This block ends the lower arm of a robot at the shoulder. From the shoulder axis, x runs along the arm, z up, y from its middle.

- Below: a pivot block with its top at z 25, three M6 screws at x 0, y 0 and ±17, and 4 mm pins at (−6, −8.5) and (6, 8.5).
- Sides: two channel rails, 30 mm high inside, from z 25 to 55. Their webs are 101 mm apart inside, with 1.5 mm bend radii. M6 bolts at x 4 and 33, y ±42.
- Shoulder actuator: an eye 28 mm across at x 75, z 15, pulling with up to 2 kN. It is held by two pressed 13 mm spacers, made for ears 8 mm thick with outer faces 48 mm apart.
- On top: the elbow actuator's bracket, with two M8 screws at x 45, y ±8.5, also 2 kN.
- Five a year.

Two rails, a pivot and two actuators meet within 110 mm, in three directions. One block milled from 6061-T6 holds them true to each other; a weldment would need machining afterwards anyway.

The body is 30 mm high and fills the rails, so their bolts clamp solid metal and can't crush the channels. It is 98 mm wide, which keeps it off the bend radii. It also gives the two M8 screws up to 30 mm of thread.

Toward the elbow it narrows to a fork with two 8 mm ears, 32 mm apart. They drop below the body to the shoulder actuator's eye. The eye's top reaches 4 mm into the body's height, so the fork's slot runs right through and can be cut from above. Round each 13 mm bore the ear has a 12 mm radius: 1,000 N on 2 × 5.5 × 8 mm² is 11 MPa. The two bores are reamed in one pass, so that the pin runs true.

The part in CadQuery (millimetres):

```python
"""Foot block."""

import math
import cadquery as cq

LEFT, RIGHT = -1, 1
SIDES = (LEFT, RIGHT)
CLEAR = {3: 3.4, 4: 4.5, 5: 5.5, 6: 6.6, 8: 9, 10: 11, 20: 20.5}  # ISO 273 clearance holes, but for M20, which is closer
LEAD_IN = 0.5  # the chamfer at the mouth of a bore that a pin, bush or sleeve enters
RAIL_HIGH = 33
RAIL_T = 1.5
RAIL_R = 1.5
ARM_HALF = 52
RAIL_BOLT_Y = 42
BLOCK, BLOCK_HALF, CORNER = RAIL_HIGH - 2 * RAIL_T, ARM_HALF - RAIL_T - RAIL_R, 6.5
LOWER_START = -14
LOWER_MID = 40
LOWER_BOLTS = (4, 33, 447, 477)
KNUCKLE_HIGH = LOWER_MID - BLOCK / 2
KNUCKLE_SCREWS = (-17, 0, 17)
FOOT_END = 44
FORK_START = 53
FORK_END = 97
CLEVIS_GAP = 32
CLEVIS_EAR = 8
CLEVIS_SCREW_Y = 8.5
CLEVIS_WIDE = CLEVIS_GAP + 2 * CLEVIS_EAR
SHOULDER_CRANK, FOOT_LUG_R = (75, 15), 12  # its lever is 35 folded, 76 at most and 50 at full reach
DOWEL = 4
DOWELS_AT = (6, 8.5)
CLEVIS_SCREWS_X = {"foot": 45, "elbow": -37, "wrist": -282}
SPACER = 13


def polar(r, angle, at=(0, 0)):
    return (at[0] + r * math.cos(math.radians(angle)), at[1] + r * math.sin(math.radians(angle)))


def bearing_of(a, b):
    return math.degrees(math.atan2(b[1] - a[1], b[0] - a[0]))


def rail_bolts(xs):
    return [(x, side * RAIL_BOLT_Y) for x in xs for side in SIDES]


def clevis_screws(which):
    return [(CLEVIS_SCREWS_X[which], side * CLEVIS_SCREW_Y) for side in SIDES]


def across(point):
    """The same point on the other side of the lug."""
    return (2 * SHOULDER_CRANK[0] - point[0], point[1])


KNUCKLE_DOWELS = [(way * DOWELS_AT[0], way * DOWELS_AT[1]) for way in (-1, 1)]

gap, wide = CLEVIS_GAP / 2, CLEVIS_WIDE / 2
half = [(LOWER_START, BLOCK_HALF), (FOOT_END, BLOCK_HALF), (FOOT_END, wide), (FORK_END, wide), (FORK_END, gap), (FORK_START, gap)]

# The block and its fork, drilled from the top
block = (
    cq.Workplane("XY", origin=(0, 0, KNUCKLE_HIGH + BLOCK))
    .polyline([(x, -y) for x, y in half] + half[::-1])
    .close()
    .extrude(-BLOCK)
    .edges("|Z")
    .edges(cq.selectors.BoxSelector((FOOT_END - 1, -wide - 1, KNUCKLE_HIGH), (FORK_START + 1, wide + 1, KNUCKLE_HIGH + BLOCK)))
    .fillet(CORNER)
    .pushPoints(rail_bolts(LOWER_BOLTS[:2]) + [(0, y) for y in KNUCKLE_SCREWS])
    .hole(CLEAR[6])
    .pushPoints(KNUCKLE_DOWELS)
    .hole(DOWEL)
    .pushPoints(clevis_screws("foot"))
    .hole(8)
)

# The lug under each ear: a round end that blends into the underside
blend = (SHOULDER_CRANK[0] - (FOOT_LUG_R + CORNER + 1), KNUCKLE_HIGH - CORNER)
lean = bearing_of(blend, SHOULDER_CRANK) + math.degrees(math.acos((FOOT_LUG_R + CORNER) / math.dist(blend, SHOULDER_CRANK)))
blend_top = (blend[0], KNUCKLE_HIGH)
blend_mid = polar(CORNER, (90 + lean) / 2, blend)
blend_end = polar(CORNER, lean, blend)
round_start = polar(FOOT_LUG_R, lean + 180, SHOULDER_CRANK)

lug = (
    cq.Workplane("XZ", origin=(0, -wide, 0))
    .moveTo(*blend_top)
    .threePointArc(blend_mid, blend_end)
    .lineTo(*round_start)
    .threePointArc((SHOULDER_CRANK[0], SHOULDER_CRANK[1] - FOOT_LUG_R), across(round_start))
    .lineTo(*across(blend_end))
    .threePointArc(across(blend_mid), across(blend_top))
    .close()
    .extrude(-CLEVIS_EAR)
    .pushPoints([SHOULDER_CRANK])
    .cskHole(SPACER, SPACER + 2 * LEAD_IN, 90)
)

result = block.union(lug).union(lug.mirror("XZ"))
```
